This small gear shaft takes the output of one planetary stage into the next. Zero is the inboard face of its only bearing, a 15×32×9 ball bearing; plus is outboard.

Inboard, from −17 to 0, sits a carrier with a broached hexagon of 12 mm H7 across flats, which runs from −12 to 0. The joint must have no play when torque reverses. The carrier is held on by an M5 screw and a 15 mm washer, which bear on its recess floor at −12. Outboard, from 12.1 to 27.9, three planets of 36 teeth, module 1, stand on a 54 mm circle inside a 90-tooth ring. A fixed face follows at 29. The hole through which the gear reaches them is 26 mm wide. It is fitted from the outboard side.

Peak torque is 36 N m, at 500 rpm, in grease. 400 a year.

Starting at the gear end: 90 − 2 × 36 gives 18 teeth, 20 mm over the tips, which pass the 26 mm hole. The teeth run from 9 to 28 mm. They cover the planets fully and stop 1 mm short of the fixed face.

Their inner ends also form the shoulder for the bearing. The root is 15.5 mm and the seat 15.01 mm, so the hob runs out above the seat.

The hexagon is milled 12.04 mm across flats and pressed into the carrier, so it cannot rock. Each flat is finished after hardening, to within 0.01 mm of its place: at least 12.02 mm then meets at most 12.018 mm. It ends at −11.7, 0.3 mm short of the recess floor. The bearing may be 0.12 mm narrower than 9 mm, and the carrier then sits that much further outboard: if the shaft ended flush with the floor, the washer would clamp its end instead of the carrier. The 0.18 mm that remains is for the length tolerances of shaft and carrier. An M5 thread 12.5 mm deep takes the screw. Even a plain 12 mm round with that hole would see only about 109 MPa at 36 N m.

The part is turned from 16MnCr5, hobbed, case-hardened and ground. Each mesh carries 1,333 N, which calls for hard flanks.

CAD program (FreeCAD, mm):

```python
"""Second sun. z = 0 is the hexagon's free end, at −11.7 in the brief; +z points outboard."""

import math
import FreeCAD as App
import Part
from FreeCAD import Vector

LEAD = 0.5  # lead-in chamfer of bores and spigots
EDGE = 0.3  # lead-in chamfer of small holes and pins, and broken edges
TIGHT = 0.01  # bearing seats, k5
PITCH = {2.5: 0.45, 3: 0.5, 4: 0.7, 5: 0.8, 6: 1, 8: 1.25}  # ISO 261 coarse
TAP_DRILL = {2.5: 2.05, 3: 2.5, 4: 3.3, 5: 4.2, 6: 5, 8: 6.8}
SUN_BEARING = (15, 32, 9)  # 6002
COVER_AT, COVER_L = 23, 22
HOUSING_AT = COVER_AT + COVER_L
HOUSING_L = 52
SHIELD_AT = HOUSING_AT + HOUSING_L
SHIELD_L = 20
ARM_AT = SHIELD_AT + SHIELD_L
ARM_WEB = 11
SUN_TEETH = 18
BACKLASH = 0.05
MODULE_2 = 1
RING_AT = ARM_AT + ARM_WEB
RING_W = 12
CARRIER_AT = RING_AT + RING_W
CARRIER_L = 17
CARRIER_RECESS = 5
HEX_AF = 12
SUN_TAP = 12.5
HEX_PRESS = 0.04
SUN_GAP = 0.3  # from the carrier's recess floor to the hexagon's end, so that the washer clamps the carrier
SUN_AT, SUN_BEARING_AT, SUN_END_AT = CARRIER_AT + CARRIER_RECESS + SUN_GAP, CARRIER_AT + CARRIER_L, 185


def tip_d(module, teeth):
    return module * (teeth + 2)


SUN_HEX_L, SUN_TEETH_Z, SUN_L = SUN_BEARING_AT + EDGE - SUN_AT, SUN_BEARING_AT + SUN_BEARING[2] - SUN_AT, SUN_END_AT - SUN_AT
SUN_HEX_D = 13.5  # over the hexagon's turned corners
SUN = [(0, 0), (SUN_HEX_D, 0, LEAD), (SUN_HEX_D, SUN_HEX_L), (SUN_BEARING[0] + TIGHT, SUN_HEX_L, EDGE), (SUN_BEARING[0] + TIGHT, SUN_TEETH_Z),
       (tip_d(MODULE_2, SUN_TEETH), SUN_TEETH_Z), (tip_d(MODULE_2, SUN_TEETH), SUN_L, EDGE), (0, SUN_L)]


def chamfered(corners):
    """A half section's corners on the YZ plane, with their chamfers cut."""
    points, out = [Vector(0, c[0] / 2, c[1]) for c in corners], []
    for k, (corner, here) in enumerate(zip(corners, points)):
        edge = corner[2] if len(corner) > 2 else 0
        near = (points[k - 1], points[(k + 1) % len(points)])
        out += [here + (other - here).normalize() * edge for other in near] if edge else [here]
    return out


def half_section(corners):
    """On +y, so that the seam of the turned faces falls in a tooth gap and on a flat of the hexagon."""
    points = chamfered(corners)
    return Part.Face(Part.makePolygon(points + points[:1]))


def flank(module, teeth, inner_r, outer_r, thinning, count=3):
    """Points of a 20 degree involute flank, as (radius, angle from the tooth's middle)."""
    pressure = math.radians(20)
    base_r = module * teeth / 2 * math.cos(pressure)
    half = (math.pi / 2 - thinning / module) / teeth + math.tan(pressure) - pressure
    low, high = (math.sqrt(max(r * r / base_r**2 - 1, 0)) for r in (inner_r, outer_r))
    rolls = [math.sqrt(low**2 + (high**2 - low**2) * k / (count - 1)) for k in range(count)]
    return [(base_r * math.hypot(1, t), half - t + math.atan(t)) for t in rolls]


def polar(r, angle):
    return Vector(r * math.cos(angle), r * math.sin(angle), 0)


def toothed(module, teeth):
    """A gear's outline with a tooth on +x, its flanks radial below the base circle."""
    inner_r, outer_r = (module * (teeth / 2 + h) for h in (-1.25, 1))
    side = flank(module, teeth, inner_r, outer_r, BACKLASH)
    step, edges = 2 * math.pi / teeth, []
    for k in range(teeth):
        mid = k * step
        up, down = [polar(r, mid - a) for r, a in side], [polar(r, mid + a) for r, a in reversed(side)]
        foot, heel, next_foot = (polar(inner_r, mid + a) for a in (-side[0][1], side[0][1], step - side[0][1]))
        edges += [Part.LineSegment(foot, up[0]).toShape(),
                  Part.Arc(*up).toShape(),
                  Part.Arc(up[-1], polar(outer_r, mid), down[0]).toShape(),
                  Part.Arc(*down).toShape(),
                  Part.LineSegment(down[-1], heel).toShape(),
                  Part.Arc(heel, polar(inner_r, mid + step / 2), next_foot).toShape()]
    return Part.Face(Part.Wire(edges))


def tooth_gaps(module, teeth, z, length):
    """What the hob takes from a blank."""
    gear = toothed(module, teeth).extrude(Vector(0, 0, length))
    gaps = Part.makeCylinder(tip_d(module, teeth) / 2 + 1, length).cut(gear)
    return gaps.translated(Vector(0, 0, z))


def tapped(shape, size, depth):
    """A blind thread up from z = 0, drilled three pitches deeper."""
    shape = shape.cut(Part.makeCylinder(size / 2, depth))
    return shape.cut(Part.makeCylinder(TAP_DRILL[size] / 2, depth + 3 * PITCH[size]))


def sun_hexagon():
    corner_r = (HEX_AF + HEX_PRESS) / 2 / math.cos(math.pi / 6)
    return Part.Face(Part.makePolygon([polar(corner_r, (k % 6) * math.pi / 3) for k in range(7)]))


sun = half_section(SUN).revolve(Vector(0, 0, 0), Vector(0, 0, 1), 360)
sun = sun.cut(tooth_gaps(MODULE_2, SUN_TEETH, SUN_TEETH_Z, SUN_L - SUN_TEETH_Z))
around_hexagon = Part.makeCylinder(SUN_BEARING[0], SUN_HEX_L).cut(sun_hexagon().extrude(Vector(0, 0, SUN_HEX_L)))
sun = sun.cut(around_hexagon)
sun = tapped(sun, 5, SUN_TAP)

result = sun.removeSplitter()
Part.show(result)
```
